In a robot's elbow, a 1.35 kg servo motor drives a toothed belt to a pulley 137.5 mm away, and this piece holds the motor and sets the belt's tension. The motor is 60 mm square with a 50 mm pilot and four M4 screws on a 70 mm circle, which reach 4 mm beyond its flange; it must move 3 mm toward the driven pulley to take the belt and 1.5 mm away to tighten it, against a working pull of about 150 N. From the motor's nominal axis, with x away from the driven pulley, the housing offers M5 threads at (−10, 42), (−10, −42) and (39, 0) on a rounded face of 49 mm radius, and a belt cover, fitted last, ends at x = −34; the yearly need is 1,000.

The motor has to slide 4.5 mm and then stay put, so the piece is a flat plate with three slots, clamped by M5 screws. I cut it from 6 mm S235 by laser. Its four M4 threads are tapped right through, so the 4 mm of screw that arrives finds full thread.

Each slot is 5.5 mm wide and runs 1.5 mm toward the driven pulley and 3 mm away from it, seen from the nominal screw. The screws stand outside the motor's square. With the belt tight, the nearest head still clears the motor by 37.5 − 4.25 − 30 = 3.25 mm, so a key reaches all three with the motor in place.

The pilot hole is 50.5 mm. The slots locate the plate, so a close fit there would gain nothing.

The outer edge follows the housing's 49 mm radius and leaves 4.25 mm of steel beyond the end slot. The straight edge lies at x = −33, which is 1 mm from the belt cover.

The part in CadQuery (millimetres):

```python
"""J4 motor plate. The motor's nominal axis stands at x = 137.5, y = 170, and the driven pulley's at x = 0, y = 170. The motor sits on z = 0; the face at z = 6 lies on the housing."""

import math
import cadquery as cq

CLEAR = {3: 3.4, 4: 4.5, 5: 5.5, 6: 6.6, 8: 9, 10: 11, 12: 13, 14: 15.5}


def polar(r, angle):
    return r * math.cos(math.radians(angle)), r * math.sin(math.radians(angle))


J4_RISE = 170
MOTOR_PILOT, MOTOR_BOLT_CIRCLE, MOTOR_BOLT = 50, 70, 4
J4_CENTRES = 137.5
LOBE_R = 49
CORNER_R = 3
J4_PLATE_SCREWS = [(-10, 42), (-10, -42), (39, 0)]  # from the motor's axis
BELT_SLACK, BELT_TAKE_UP, J4_PLATE_EDGE = 3, 1.5, -33
t = 6

# The outline runs round two corners and the lobe; its slanted sides touch both at the angle lean.
u, v = J4_PLATE_EDGE + CORNER_R, 51
lean = math.degrees(math.acos((CORNER_R - LOBE_R) / math.hypot(u, v)) - math.atan2(v, -u))


def corner(side, angle):
    """A point on the rim of the upper (side = 1) or lower (side = -1) corner."""
    x, y = polar(CORNER_R, angle)
    return u + x, side * (v + y)


result = (
    cq.Workplane("XY", origin=(J4_CENTRES, J4_RISE, 0))
    .moveTo(J4_PLATE_EDGE, -v)
    .threePointArc(corner(-1, (180 + lean) / 2), corner(-1, lean))
    .lineTo(*polar(LOBE_R, -lean))
    .threePointArc((LOBE_R, 0), polar(LOBE_R, lean))
    .lineTo(*corner(1, lean))
    .threePointArc(corner(1, (180 + lean) / 2), (J4_PLATE_EDGE, v))
    .close()
    .extrude(t)
    .faces(">Z")
    .workplane(origin=(J4_CENTRES, J4_RISE, t))
    .hole(MOTOR_PILOT + 0.5)
    .polarArray(MOTOR_BOLT_CIRCLE / 2, 45, 360, 4)
    .hole(MOTOR_BOLT)
    .pushPoints([(x + (BELT_SLACK - BELT_TAKE_UP) / 2, y) for x, y in J4_PLATE_SCREWS])
    .slot2D(BELT_SLACK + BELT_TAKE_UP + CLEAR[5], CLEAR[5])
    .cutThruAll()
)
```
